Once the coils lie in a motor's stator, something has to shut each slot's mouth, keep the wires out of the air gap and insulate them from the tooth tips. That is this part. The wires carry up to 230 V to earth.

Measured from the motor's axis, the bore has a radius of 25 mm and the rotor one of 24.7 mm. The mouth is 2 mm wide and opens into the slot at radius 26 mm. The slot's sides are 15° apart and lined with 0.25 mm film, which ends at radius 26.3 mm. Between the linings the slot is 3.2 mm wide there and 4.2 mm wide at radius 30 mm.

The core is 60 mm long, and the winding heads start 3 mm beyond each end. The part is drawn in endwise together with the coils, then varnished. It works in mineral oil at up to 130 °C. There are 24 slots in a motor and 20,000 motors a year, so 480,000 pieces.

The slot itself can hold this piece. It narrows toward the bore, so a U of film with its legs pointing outward jams between the linings before it can enter the mouth. Across its leg ends it measures 4.2 mm, against a mouth of 2 mm.

The legs lie flat on the linings for 2.5 mm. That lap leaves no bare steel facing a wire where the two films meet. The back of the U is an arch of 1.8 mm outside radius, stiffer against the wires than a flat strip. Its crown stands at radius 26 mm, 1.3 mm clear of the rotor.

Polyester film of 0.25 mm bears the oil and 130 °C, and sees only 230 V / 0.25 mm = 0.9 kV/mm. A strip of about 10 x 65 mm is cut on a steel-rule die and bent hot. Its length covers the 60 mm core with 2.5 mm over at each end, just short of the winding heads.

The part in build123d (millimetres):

```python
"""Slot wedge. Shuts the slot's mouth and laps the liner, so that no wire faces bare steel."""

from math import copysign, cos, radians, sin
from build123d import *

STACK = 60
SLOTS = 24
SLOT_AT = 36
SLOT_R = 3.1
LINER_T = 0.25
LINER_OUT = 2.5
WEDGE_AT = 27.8
WEDGE_LEG = 2.5
SLOT_LEAN = 180 / SLOTS
WEDGE_R = SLOT_R - (SLOT_AT - WEDGE_AT) * sin(radians(SLOT_LEAN)) - LINER_T


def polar(radius, angle):
    return radius * cos(radians(angle)), radius * sin(radians(angle))


def slot_side(at, r, further=0):
    """Where a slot's side touches a circle on its middle line, or a point further along that side."""
    (x, y), (dx, dy) = polar(r, 90 + SLOT_LEAN), polar(further, SLOT_LEAN)
    return at + x + dx, y + dy


def mirrored(point):
    return point[0], -point[1]


at = WEDGE_AT
r = WEDGE_R
leg = WEDGE_LEG

with BuildPart() as film:
    with BuildSketch():
        with BuildLine():
            side = [slot_side(at, r), slot_side(at, r, leg), slot_side(at, r - LINER_T, leg), slot_side(at, r - LINER_T)]
            Polyline(side)
            Polyline([mirrored(point) for point in side])
            for point, radius in ((side[0], r), (side[-1], r - LINER_T)):
                ThreePointArc(point, (at - copysign(radius, leg), 0), mirrored(point))
        make_face()
    extrude(amount=STACK / 2 + LINER_OUT, both=True)

result = film.part
```
